Under the seat pad of a bariatric trolley, two rails run lengthwise between a cross tube at the head side and a steel angle at the foot side. The gap is 506 mm. We build 400 rails a year.

The rail's top is level with the pad's underside and with the cross tube, which is 50 mm deep. Measured from the cross tube:
- pad screws, M6, come up from below at 52 and 454 mm, each through a 10 mm distance tube welded into the rail;
- spacers 20 mm long and 40 mm high, centred 25 mm below the pad, are welded to the outer side at 17 and 492 mm. They carry a side rail with a patient guard;
- a hanger 40 mm wide is welded under the first 15 mm.

Worst loads: 3,140 N spread along one rail when the patient sits at the edge, and 85 N·m of twist at each spacer when someone leans on the guard.

Bending asks for depth and the guard's twist asks for a closed section, so I choose a rectangular tube on edge: 25 × 50 × 2 mm in S355. Its 50 mm depth matches the cross tube and gives the 40 mm spacers a flat face with 5 mm above and below for welding, 1.5 mm of it flat and the rest the rounded corner.

It is sawn square to 506 mm, drilled, welded and powder coated.

With 3,140 N spread over the length, the moment is 3,140 × 0.506 / 8 = 199 N·m, or about 58 MPa. The 85 N·m of twist adds about 19 MPa of shear. S355 yields at 355 MPa.

The two 10 mm holes go right through from top to bottom for the distance tubes. They let the pad screws be tightened without crushing a 2 mm wall. Both holes are near the ends, away from the greatest bending at mid-span.

The part in CadQuery (millimetres):

```python
"""Seat rail."""

import cadquery as cq

RAIL = (25, 50, 2)  # w, h, wall
CORNER = 1.5  # inside corner radius of every tube
HANGER_X = -554
ANGLE_X = -48
SEAT_SCREW_X = (-100, -502)
CRUSH_D = 10
SEAT_L = ANGLE_X - HANGER_X


def box_tube(section, start, end):
    """A sawn tube along x."""
    w, h, wall = section
    plane = cq.Workplane("YZ", origin=(start, 0, 0))
    bore = (
        plane.rect(w - 2 * wall, h - 2 * wall)
        .extrude(end - start)
        .edges("|X")
        .fillet(CORNER)
    )
    return (
        plane.rect(w, h)
        .extrude(end - start)
        .edges("|X")
        .fillet(wall + CORNER)
        .cut(bore)
    )


rail = (
    box_tube(RAIL, 0, SEAT_L)
    .copyWorkplane(cq.Workplane("XY", origin=(0, 0, RAIL[1] / 2)))
    .pushPoints([(x - HANGER_X, 0) for x in SEAT_SCREW_X])
    .hole(CRUSH_D)
)

result = rail
```
